Between the crank of a wiper drive and one wiper's lever runs a rod that pushes and pulls at every turn.
- Ball centres are 195 mm apart, and the rod's middle plane passes through both.
- Each end carries a plastic socket for a 12 mm ball, moulded on. The socket's waist is 17.5 mm in diameter, and it grips the rod between two flanges 21 mm across, so the rod must be flat there.
- Load: 1250 N, push or pull, if the blade is frozen.
- Rain and salt.
- Quantity: 300,000 a year.

Push decides the shape. Flat steel strip 24 x 2 mm would buckle over 195 mm at about 870 N, below the 1250 N asked. Pressed to a U, 12 mm wide and 8 mm deep, the same strip is more than ten times stiffer.

The rod is blanked from 2 mm S355 and pressed. The ends stay flat and 24 mm wide for the sockets. The U has its full depth from 28 mm off each ball and runs out in a 33-degree flare, so the sheet is not torn where its sides turn down.

The 17.5 mm eyes leave 3.25 mm of metal on each side. 1250 N over 13 mm² is 96 MPa on average. The ends reach 14.5 mm past the ball centres.

Both eyes are pierced together after pressing, which keeps the 195 mm true. A 6 mm hole lies 16 mm inside each eye. The rod is zinc plated.

The model, in CadQuery:

```python
"""Far rod."""

from math import radians, tan
import cadquery as cq

FAR_ROD = 195
ROD_T = 2
ROD_DEPTH = 8
ROD_END = 14.5
ROD_EYE, ROD_PILOT, ROD_PILOT_AT = 17.5, 6, 16
FAR_BACK = (12, 4)
SHORT_FLAT = (24, 22, 33)


def rod_form(length, back, flat, depth):
    """All that lies under a rod's top face (depth 0) or under its bottom face."""
    (width, shoulder), wide = back, 24
    _, neck, flare = flat
    spread = (wide - width / 2) / tan(radians(flare))
    neck -= depth * tan(radians(flare / 2))
    x_neck, x_wide = width / 2 - depth, wide - depth
    side = [
        (x_wide, -30),
        (x_wide, neck - spread),
        (x_neck, neck),
        (x_neck, length - neck),
        (x_wide, length - neck + spread),
        (x_wide, length + 30),
    ]
    return (
        cq.Workplane("XY", origin=(0, 0, ROD_T / 2 - depth))
        .polyline(side + [(-x, y) for x, y in side[::-1]])
        .close()
        .extrude(depth - 2 * ROD_DEPTH)
        .edges("|Z")
        .filter(lambda e: abs(e.Center().x) > wide / 2 and -25 < e.Center().y < length + 25)
        .fillet(12 - depth)
        .edges("|Z")
        .filter(lambda e: abs(e.Center().x) < wide / 2)
        .fillet(12 + depth)
        .faces(">Z")
        .edges("not |X")
        .fillet(shoulder - depth)
    )


length = FAR_ROD
back = FAR_BACK
flat = SHORT_FLAT

(w, l, _), low = flat, ROD_T / 2 - ROD_DEPTH

outline = (
    cq.Workplane("XY", origin=(0, length / 2, low))
    .rect(w, length + 2 * ROD_END)
    .extrude(ROD_DEPTH + 1)
    .edges("|Z")
    .fillet(2.5)
)
eyes = (
    cq.Workplane("XY", origin=(0, 0, low - 1))
    .pushPoints([(0, 0), (0, length)])
    .circle(ROD_EYE / 2)
    .extrude(ROD_DEPTH + 3)
)
pilots = (
    cq.Workplane("XY", origin=(0, 0, low - 1))
    .pushPoints([(0, ROD_PILOT_AT), (0, length - ROD_PILOT_AT)])
    .circle(ROD_PILOT / 2)
    .extrude(ROD_DEPTH + 3)
)
profile = (
    cq.Workplane("YZ")
    .polyline([
        (-20, 2),
        (-20, -2),
        (l - 15, -2),
        (l + 6, low),
        (length - l - 6, low),
        (length - l + 15, -2),
        (length + 20, -2),
        (length + 20, 2),
    ])
    .close()
    .extrude(w, both=True)
)

result = (
    rod_form(length, back, flat, 0)
    .cut(rod_form(length, back, flat, ROD_T))
    .intersect(outline)
    .intersect(profile)
    .cut(eyes)
    .cut(pilots)
)
```
